This arm is one of a pair that raises the seat of a lift armchair. It swings 31° about its rear pivot and carries the seat frame on its front pivot, 405.3 mm away.

At each pivot it works between two fixed plates 25 mm apart. Flanged bushes enter from both sides: body 15 mm, flange 20 mm across and 2.2 mm thick. Measured from the rear pivot, 20 mm square cross bars join the pair at 65 and 335 mm, and a 20 mm square rest block sits underneath at 345 mm. Another arm passes 25 mm above the axis near the front. A level, fixed rail runs underneath, its top 18.7 mm below the rear pivot; parked, the arm rises 2.3° toward the front. Both ends take push-in plugs 5 mm deep, with heads 1.5 mm thick and 24.6 mm high.

At the top of the lift the arm is pressed endwise with 2.1 kN. Parked, its front pivot carries 1 kN downward, bumps included, over the rest block. 400 a year.

Parked is the harder case: 1 kN acts 60 mm beyond the rest block, so 60 N·m bends the arm. A tube 25 mm high and 20 mm wide with a 2 mm wall has a section modulus of 1,015 mm³ and sees 59 MPa. Lifting asks less: 2.1 kN on the 97 mm² left beside a pivot hole is 22 MPa.

The width comes from the plates. Two 2.2 mm flanges on a 20 mm tube make 24.4 mm in a 25 mm gap. The height stays well under the arm above. The rail below is the closer limit: at the top of the swing the arm slopes 33.3°, and the lower edge of the rear plug's head dips 18.2 mm below the pivot, 0.5 mm clear of the rail. So the tube can't grow taller or reach further back.

The tube is sawn square in S355, 13 mm past each pivot. That leaves 5.5 mm beyond the 15 mm hole, just enough for the plug. The cross bars are welded on before the holes are reamed, so that the pivots of both arms stay in line.

CAD program (CadQuery, mm):

```python
"""Lower arm."""

import math
import cadquery as cq

WALL = 2
INSIDE_R = 1
RAIL = 25
LOWER_PIVOT = (195, 146)
LOWER_END = (600, 162)
LOWER_L = math.dist(LOWER_PIVOT, LOWER_END)
ARM_W, ARM_H, ARM_OVER = 20, 25, 13
LIFT_SLEEVE = (8.2, 12, RAIL - 0.1)  # bore, outside, length: the bolt clamps it between the plates
LIFT_BUSH = dict(bore=LIFT_SLEEVE[1] + 0.1, seat=15, length=8, flange=20, collar=2.2, tight=0.05)  # tight: so much larger than its reamed seat


def tube(width, height, start, end, holes=(), wall=WALL):
    """Rectangular tube along x, wide in y. holes: (x, diameter), through both side walls."""
    profile = cq.Workplane("YZ", origin=(start, 0, 0))
    inside = (
        profile.rect(width - 2 * wall, height - 2 * wall)
        .extrude(end - start)
        .edges("|X")
        .fillet(INSIDE_R)
    )
    part = (
        profile.rect(width, height)
        .extrude(end - start)
        .edges("|X")
        .fillet(wall + INSIDE_R)
        .cut(inside)
    )
    for x, diameter in holes:
        part = part.cut(
            cq.Workplane("XZ").center(x, 0).circle(diameter / 2).extrude(width, both=True)
        )
    return part


result = tube(
    width=ARM_W,
    height=ARM_H,
    start=-ARM_OVER,
    end=LOWER_L + ARM_OVER,
    holes=[(x, LIFT_BUSH["seat"]) for x in (0, LOWER_L)],
)
```
